This block carries deionised water from end to end at up to 5.5 bar cold and half of that at 80 C, feeds a valve on its top and may let the water touch no metal; 2,000 a year. From the centre of its base, each end takes a tube fitting on the axis z 21.75 mm, with 17.5 of 11/16-20 UN thread, a 15.2 pilot and a 13 lip ending 24.7 deep with a 12.5 x 1.5 O-ring, and a 2.5 locking pin 8 deep, 11.8 above that axis. The valve body sits at z 43.5 with a 6.3 inlet, an 11.8 spigot 3 long and the same O-ring, drawn down at 250 N by each of four M3 screws on a 22.6 square into two 6 x 32 steel bars lying front to back at z 36, behind 8.6 x 3 plugs; M8x1 inserts, 10 long, enter the base at (-16, -12) and (16, 12).

The run, the port floors and the riser are wetted, so I choose PTFE. It cannot be injection moulded, so the block is milled from sintered plate, dry, to keep coolant out.

The ports set the length. Each is 25 mm deep, and a 58.5 mm block leaves 8.5 mm between them for the 6.3 riser. The 15.3 seal bore leaves a gap of 1.15 round the fitting's lip, which squeezes the 1.5 cord by 23%. The face gland on top is 1.15 deep for the same squeeze. A cone of about 20 degrees leads each port seal in.

The steel bars go into 5.9 holes that stop short of the rear face. Two screws pull 500 N on a bar's 6 x 32 mm, about 3 MPa, which PTFE can carry with slow creep. The locking pin's hole is 2.4, for grip, and leaves 1.9 mm of wall to the port thread. Two fine lines cross the front.

The part in FreeCAD (millimetres):

```python
"""Manifold block."""

import FreeCAD as App
import Part
from FreeCAD import Vector

PLAY = 0.1  # off the diameter of what slips or slides in a bore
GRIP = 0.1  # on the diameter of what is pressed into a bore
BLOCK_L, BLOCK_W, BLOCK_H, BLOCK_R, BLOCK_CHAMFER = 58.5, 39, 43.5, 1, 0.7
RUN_Z = BLOCK_H / 2
LINE_ZS, LINE_DEPTH = (9.7, 29), 0.15
PORT_D, PORT_BORE, PORT_THREAD, PORT_STEP, PORT_DEPTH = 17.46, 16.2, 19.5, 21.5, 25  # 11/16-20 UN
RUN_D, SEAL_BORE, SEAL_LEAD = 11, 15.3, 1.2
GLAND_D, GLAND_DEPTH, SOCKET_D, SOCKET_DEPTH = 15.7, 1.15, 11.9, 3.2  # face seal under the body
MOUNTS = [(-16, -12), (16, 12)]  # two M5 inserts in the base, 40 apart and clear of the ports
MOUNT_HOLE = 7.1
MOUNT_DEPTH = 13
PIN_D = 2.4
PIN_RISE = 11.8
PIN_DEPTH = 8
TIE = 22.6
SCREW_HOLE = 3.4
PLUG_D = 8.5
PLUG_L = 3
BAR_Z = 36
SCREW_DEPTH = 12.5
BAR_D = 6
BAR_L = 32
PLUG_BEAD_D = 8.8
BEAD_L = 1
BAR_HOLE, BAR_DEPTH = BAR_D - GRIP, (BLOCK_W + BAR_L) / 2
ORIFICE = 6.3
TIES = [(x * TIE / 2, y * TIE / 2) for x, y in ((-1, -1), (1, -1), (1, 1), (-1, 1))]

block = Part.makeBox(BLOCK_L, BLOCK_W, BLOCK_H, Vector(-BLOCK_L / 2, -BLOCK_W / 2, 0))
uprights = [e for e in block.Edges if abs(e.CenterOfMass.z - BLOCK_H / 2) < 0.01]
block = block.makeFillet(BLOCK_R, uprights)
rims = [e for e in block.Edges if abs(e.CenterOfMass.z - BLOCK_H / 2) > 0.01]
block = block.makeChamfer(BLOCK_CHAMFER, rims)

# The run, with a threaded port and a lock pin hole at each end
block = block.cut(Part.makeCylinder(RUN_D / 2, BLOCK_L, Vector(-BLOCK_L / 2, 0, RUN_Z), Vector(1, 0, 0)))
for side in (1, -1):
    mouth = Vector(side * BLOCK_L / 2, 0, RUN_Z)
    inward = Vector(-side, 0, 0)
    for d, depth in ((PORT_D, PORT_THREAD), (PORT_BORE, PORT_STEP), (SEAL_BORE, PORT_DEPTH)):
        block = block.cut(Part.makeCylinder(d / 2, depth, mouth, inward))
    block = block.cut(Part.makeCone(PORT_BORE / 2, SEAL_BORE / 2, SEAL_LEAD, mouth + inward * PORT_STEP, inward))
    block = block.cut(Part.makeCylinder(PIN_D / 2, PIN_DEPTH, mouth + Vector(0, 0, PIN_RISE), inward))

# Riser, socket and seal gland for the body; tie screw holes
top = Vector(0, 0, BLOCK_H)
down = Vector(0, 0, -1)
for d, depth in ((ORIFICE, BLOCK_H - RUN_Z), (SOCKET_D, SOCKET_DEPTH), (GLAND_D, GLAND_DEPTH)):
    block = block.cut(Part.makeCylinder(d / 2, depth, top, down))
for x, y in TIES:
    block = block.cut(Part.makeCylinder(SCREW_HOLE / 2, SCREW_DEPTH, Vector(x, y, BLOCK_H), down))

# Cross holes for the nut bars and their plugs
back = Vector(0, 1, 0)
for x in (-TIE / 2, TIE / 2):
    front = Vector(x, -BLOCK_W / 2, BAR_Z)
    block = block.cut(Part.makeCylinder(BAR_HOLE / 2, BAR_DEPTH, front, back))
    block = block.cut(Part.makeCylinder(PLUG_D / 2, PLUG_L, front, back))
    block = block.cut(Part.makeCylinder((PLUG_BEAD_D + PLAY) / 2, BEAD_L, front + back * (PLUG_L - BEAD_L), back))

# Pilot holes for the mounting inserts
for x, y in MOUNTS:
    block = block.cut(Part.makeCylinder(MOUNT_HOLE / 2, MOUNT_DEPTH, Vector(x, y, 0)))

# Two fine lines across the front
for z in LINE_ZS:
    corners = [
        Vector(-BLOCK_L / 2, -BLOCK_W / 2 + y * LINE_DEPTH, z + dz * LINE_DEPTH)
        for y, dz in ((1, 0), (0, 1), (-1, 0), (0, -1), (1, 0))
    ]
    block = block.cut(Part.Face(Part.makePolygon(corners)).extrude(Vector(BLOCK_L, 0, 0)))

result = block.removeSplitter()
Part.show(result)
```
